- Upright outlet of a suction head: it joins the head's plate to a hose coupling, and the operator wants to see dirt pass through it.
- z runs up from the floor of the plate's socket, which is 54.1 across and 6 deep, with an outlet of 44 below. The plate is polycarbonate.
- The coupling starts at z 70 with a male M48 x 1.5 thread 19.5 long; above that it is pipe of 48.3.
- A rubber band on the pipe, from z 90 to 106, seals in a bore of 48.5.
- Water inside is 0.3 bar below that outside.
- The hose may drag sideways with 240 N at z 159.
- 150 a year.

Clear PVC tube is sold near this size, so turning only has to face, bore and thread it. The bore is then polished, as a freshly turned one is dull to look through. The outside stays at 53.98 and drops into the socket; tube can come some 0.15 over size, more than the play of 0.1, and then its foot is skimmed. It is cemented there with a two-part polyurethane adhesive, because the solvents in PVC pipe cement can craze the polycarbonate.

Inside, a bore of 44 carries on the plate's outlet without a step to catch grit. At z 70 it opens for the coupling: a relief, the M48 x 1.5 thread from 73.5 to 88.5, then a smooth bore of 48.5 up to the top at 117. The band seals there, above the thread, and a long taper at the mouth keeps its edge from being cut.

From the relief up, the wall is down to 2.7 mm, and 240 N some 89 above the relief's foot bends it at 4 MPa. The full wall bends a little harder where it leaves the plate, 153 below the pull: 4.3 MPa. The cement sees more for its strength: 37 N m on a joint 6 deep is about 2.7 MPa of shear, and I would test that joint first.

The model, in FreeCAD:

```python
"""Spigot.

The solid's z = 0 is the floor of the plate's socket. HEAD_TOP, SPIGOT_TOP, PIPE_Z0 and BAND_Z are heights from the head's pivot, 47 above that floor.
"""

import FreeCAD as App
import Part
from FreeCAD import Vector

LEAD, SEAL_LEAD = 0.5, 0.8  # lead-in chamfers; the second, on the radius, where the rubber band passes
HEAD_TOP = -41
SPIGOT_D = 53.975
SPIGOT_BORE = 44
SPIGOT_TOP = 70
PIPE_D = 48.3
PIPE_Z0 = 23
PIPE_THREAD, THREAD_RELIEF = 48, 3.5  # M48 x 1.5 below the band holds the coupling in the spigot
BAND_Z = 43
BAND_ROOM = 0.5


def turned(*points):
    """Half a section through (radius, z), to be revolved about Z."""
    return Part.Face(Part.makePolygon([Vector(r, 0, z) for r, z in points + points[:1]]))


SOCKET_DEPTH = 6
SPIGOT_Z0, SEAL_BORE, THREAD_L = HEAD_TOP - SOCKET_DEPTH, PIPE_D + 0.2, BAND_Z - BAND_ROOM - PIPE_Z0
SPIGOT_THREAD = (PIPE_Z0 + THREAD_RELIEF - SPIGOT_Z0, PIPE_Z0 + THREAD_L - 1 - SPIGOT_Z0)
thread_d = PIPE_THREAD

r, step, top, (z0, z1) = SEAL_BORE / 2, PIPE_Z0 - SPIGOT_Z0, SPIGOT_TOP - SPIGOT_Z0, SPIGOT_THREAD
spigot = turned((SPIGOT_BORE / 2, 0), (SPIGOT_D / 2 - LEAD, 0), (SPIGOT_D / 2, LEAD), (SPIGOT_D / 2, top - LEAD), (SPIGOT_D / 2 - LEAD, top), (r + SEAL_LEAD, top), (r, top - 2.5),
                (r, z1), (thread_d / 2, z1 - r + thread_d / 2), (thread_d / 2, z0), (r, z0), (r, step), (SPIGOT_BORE / 2, step)).revolve(Vector(0, 0, 0), Vector(0, 0, 1), 360)

result = spigot
Part.show(result)
```
